Each of four lifting screws in a mobile robot turns in a pair of bearings low on the base plate. This part houses them.

Datum: the milled seat on the plate, on the screw's axis.
- Bearings: two, 15 × 35 × 11 mm, stacked.
- Loads: 4 kN down, 4 kN up; belt pull 1 kN sideways, 55 mm above the seat.
- Lock nut: 25 mm across, 5 mm thick, directly under the lower bearing, turned by a socket from below. A 35 mm press-in cap, 5 mm thick, then closes the opening.
- Cover on top: 3 mm thick, four M4 screws on a 48 mm circle, heads 2.2 mm high.
- A pulley turns 40 mm above the seat.
- Base plate: 7 mm thick, 44 mm bore, can be tapped to suit.
- Nearest rib: 55 mm from the axis.
- Dusty halls; 1,200 a year.

All the faces that matter are round, so I turn it from aluminium and then drill it.

Height is short. The bearings start 11 mm above the seat and end at 33 mm. With cover and screw heads that makes 38.2 mm, under a pulley at 40. Each bearing may be up to 0.12 mm narrower, so in a housing that ends flush at 33 mm the pair could slide up 0.24 mm before the cover holds it against the 4 kN up. The housing therefore ends 0.3 mm lower, at 32.7 mm. Its bore is turned 21.6 to 21.7 mm deep and the pair is 21.76 to 22 mm high, so the cover always meets the upper bearing's outer ring first, 0.06 to 0.4 mm above the housing, and no shims are needed.

The cover's screws are tightened evenly to 2.5 N·m, which makes some 3.1 kN each and 12.5 kN together. They stand 24 mm from the axis, between the bearing's edge at 16.9 mm and the boss's at 29.5 mm. Even where they bend the cover down onto the boss, (29.5 − 24) / (29.5 − 16.9) = 44% of their pull, or 5.5 kN, stays on the bearings, against the 4 kN up.

The lower bearing rests on a shoulder 4 mm thick with a 30 mm hole, which clears the lock nut. The cover's screws and the 4 kN down press it with at most (12,500 + 4,000) / (π × (16.9² − 15²)) = 87 MPa, and aluminium 6061-T6 yields at some 240 MPa. Below it the bore opens to 35 mm again, for the socket and then the cap. The nut sits 4 mm deep in the 30 mm hole, so the last 5 mm of the socket must be turned down to 29 mm across to reach it.

The boss is 60 mm across, which leaves at least 4 mm on each side of the cover's threads. The belt tips the housing, so the flange is 96 mm wide and 10 mm thick, with four M6 screws on an 82 mm circle. A 43.96 mm spigot centres it in the plate.

The part in FreeCAD (millimetres):

```python
"""Jack housing."""

import math

import FreeCAD as App
import Part
from FreeCAD import Vector

PITCH = {3: 0.5, 4: 0.7, 5: 0.8, 6: 1, 8: 1.25}
CORE = {3: 2.5, 4: 3.3, 5: 4.2, 6: 5, 8: 6.8}
CLEAR = {3: 3.4, 4: 4.5, 5: 5.5, 6: 6.6, 8: 9}
PILOT_PLAY = 0.04


def polar(r, angle):
    return Vector(r * math.cos(math.radians(angle)), r * math.sin(math.radians(angle)), 0)


def ring_of(d, count, start=0):
    return [polar(d / 2, start + 360 * k / count) for k in range(count)]


JACK_D = 96
JACK_FLANGE = 10
JACK_BOSS = 60
JACK_FLOOR = 11
JACK_PILOT = 44
JACK_BOLTS = ring_of(82, 4, 45)
BEARING_D = 35
BEARING_W = 11
BEARING_PROUD = 0.3  # the cover clamps the bearings, even when both are 0.12 narrow
JACK_H = JACK_FLOOR + 2 * BEARING_W - BEARING_PROUD
COVER_SCREWS = ring_of(48, 4)


def profile(section):
    """A half section of (radius, z) corners, as a face to revolve about Z."""
    points = [Vector(r, 0, z) for r, z in section]
    return Part.Face(Part.makePolygon(points + points[:1]))


def tapped(size, depth):
    """What a blind tapped hole takes away, from z = 0 down."""
    floor = depth + 3 * PITCH[size]
    section = [
        (0, 0), (0, -floor - 0.3 * CORE[size]), (CORE[size] / 2, -floor),
        (CORE[size] / 2, -depth), (size / 2, -depth), (size / 2, 0),
    ]
    return profile(section).revolve(Vector(0, 0, 0), Vector(0, 0, 1), 360)


JACK_SPIGOT, JACK_LOW, SOCKET_R, SOCKET_TOP = (JACK_PILOT - PILOT_PLAY) / 2, -4, BEARING_D / 2, JACK_FLOOR - 4
JACK_SECTION = [
    (SOCKET_R + 0.5, JACK_LOW), (JACK_SPIGOT - 0.6, JACK_LOW), (JACK_SPIGOT, JACK_LOW + 0.6), (JACK_SPIGOT, 0), (JACK_D / 2 - 0.5, 0), (JACK_D / 2, 0.5), (JACK_D / 2, JACK_FLANGE - 0.5),
    (JACK_D / 2 - 0.5, JACK_FLANGE), (JACK_BOSS / 2 + 2, JACK_FLANGE), (JACK_BOSS / 2, JACK_FLANGE + 2), (JACK_BOSS / 2, JACK_H - 0.5), (JACK_BOSS / 2 - 0.5, JACK_H),
    (BEARING_D / 2 + 0.6, JACK_H), (BEARING_D / 2, JACK_H - 0.6), (BEARING_D / 2, JACK_FLOOR), (15, JACK_FLOOR), (15, SOCKET_TOP), (SOCKET_R, SOCKET_TOP), (SOCKET_R, JACK_LOW + 0.5),
]
COVER_TAP = 11

housing = profile(JACK_SECTION).revolve(Vector(0, 0, 0), Vector(0, 0, 1), 360)
bolt_holes = [Part.makeCylinder(CLEAR[6] / 2, JACK_FLANGE + 2, p - Vector(0, 0, 1)) for p in JACK_BOLTS]
tap = tapped(4, COVER_TAP)
screw_holes = [tap.translated(p + Vector(0, 0, JACK_H)) for p in COVER_SCREWS]

result = housing.cut(bolt_holes + screw_holes)
Part.show(result)
```
